Holds the trailing roller under a 1.4 kg table robot and swivels freely.

- Datum: swivel axis, heights from the table.
- Above: ball bearing 6 × 13 × 5, inner ring 8.2 across, underside at 19.3. The fork must stay in it when the robot is lifted. The space above it is free.
- Roller: 13 across, 6.5 wide, hub 7.1 long. It runs on a 2 × 18 steel pin with a 2.2 knurl at one end. Trail: 5.
- Fixed parts start at 17 high outside a radius of 5.5. Behind the fork, a fixed edge from about 14 to 16.5 high lies 11.2 from the axis.
- Load: 250 N upward at the roller when the robot is set down hard.
- Dry indoor floors, some grit and hair.
- 20,000 a year.

The set-down load decides the shape. It acts 5 mm off the swivel axis, so the neck under the bearing bends: 250 × 5 / 47 = 27 MPa, plus 6 MPa of direct load. Acetal carries that for a knock. The stem inside the bearing would see up to 60 MPa if the shoulder took none of the bending, so it needs a drop test.

The neck ends in a flat shoulder 7.8 mm across, which bears only on the inner ring: 250 N / 19.5 mm² = 13 MPa on average. The 6 mm stem stops 0.1 mm below the bearing's top, so that a screwed-on washer clamps the ring, not the plastic.

A disc of 21 mm shields the bearing from grit and hair. Below it, two cheeks leave about 0.2 mm on each side of the roller's hub. The moulding draws along the stem; two slides form the eyes for the pin.

The model, in FreeCAD:

```python
"""Castor fork."""

import math
import FreeCAD as App
import Part
from FreeCAD import Vector

PLATE = 2
DRAFT = 0.6
PILOT = 2.1
LEAD_IN = 0.3
CHASSIS_Z = 17
TRAIL = 5
CASTOR_SEAT = CHASSIS_Z + 2.3
ROLLER_D = 13
FORK_W = 18
FORK_EYE = 7
FORK_GAP, FORK_TOP, FORK_R, ROLLER_PIN = 7.5, 14, 10.5, 2
CASTOR_BEARING = (6, 8.2, 13, 5)
SLOPE = math.tan(math.radians(DRAFT))


def prism(points, along):
    """Extrudes a closed outline."""
    return Part.Face(Part.makePolygon(points + points[:1])).extrude(along)


def turned(profile):
    """Revolves a profile of (radius, z) about Z."""
    points = [Vector(r, 0, z) for r, z in profile]
    face = Part.Face(Part.makePolygon(points + points[:1]))
    return face.revolve(Vector(0, 0, 0), Vector(0, 0, 1), 360)


def hole(d, mouth, floor, slope=SLOPE):
    """Cored hole, chamfered at the mouth and drafted."""
    way = math.copysign(1, floor - mouth)
    return turned([(0, mouth), (d / 2 + LEAD_IN, mouth), (d / 2, mouth + way * LEAD_IN),
                   (d / 2 - abs(floor - mouth) * slope, floor), (0, floor)])


bore, inner, _, width = CASTOR_BEARING
axle, shoulder, stem = Vector(0, TRAIL, ROLLER_D / 2), inner / 2 - 0.2, CASTOR_SEAT + width - 0.1

half = FORK_GAP / 2 + 2.5
arms = prism([Vector(-half, -6, FORK_TOP), Vector(-half, TRAIL - 2, ROLLER_D / 2 - 2),
              Vector(-half, TRAIL + 2.8, ROLLER_D / 2), Vector(-half, TRAIL + 3, FORK_TOP)],
             Vector(2 * half, 0, 0))
eye = Part.makeCylinder(FORK_EYE / 2, FORK_W, axle - Vector(FORK_W / 2, 0, 0), Vector(1, 0, 0))
eye = eye.makeFillet(1.5, [e for e in eye.Edges if isinstance(e.Curve, Part.Circle)])
fork = arms.fuse(eye).removeSplitter()

# roller gap, narrowing toward the plate
low = (FORK_GAP + 0.2) / 2
high = low - FORK_TOP * SLOPE
gap = prism([Vector(-low, -15, 0), Vector(low, -15, 0), Vector(high, -15, FORK_TOP), Vector(-high, -15, FORK_TOP)],
            Vector(0, 30, 0))
fork = fork.cut(gap)

plate = turned([(0, FORK_TOP), (FORK_R, FORK_TOP), (FORK_R, FORK_TOP + PLATE), (shoulder + 0.6, FORK_TOP + PLATE), (shoulder, CASTOR_SEAT),
                (bore / 2, CASTOR_SEAT), (bore / 2, stem - LEAD_IN), (bore / 2 - LEAD_IN, stem), (0, stem)])  # flat shoulder and stem for bearing 686
fork = fork.fuse(plate).removeSplitter()

fork = fork.cut(hole(PILOT, stem, FORK_TOP))
pin = hole(ROLLER_PIN - 0.02, FORK_W / 2, -FORK_W / 2, slope=0)  # the pin's knurl cuts into one eye
pin.Placement = App.Placement(axle, App.Rotation(Vector(0, 1, 0), 90))
fork = fork.cut(pin)

result = fork.removeSplitter()
Part.show(result)
```
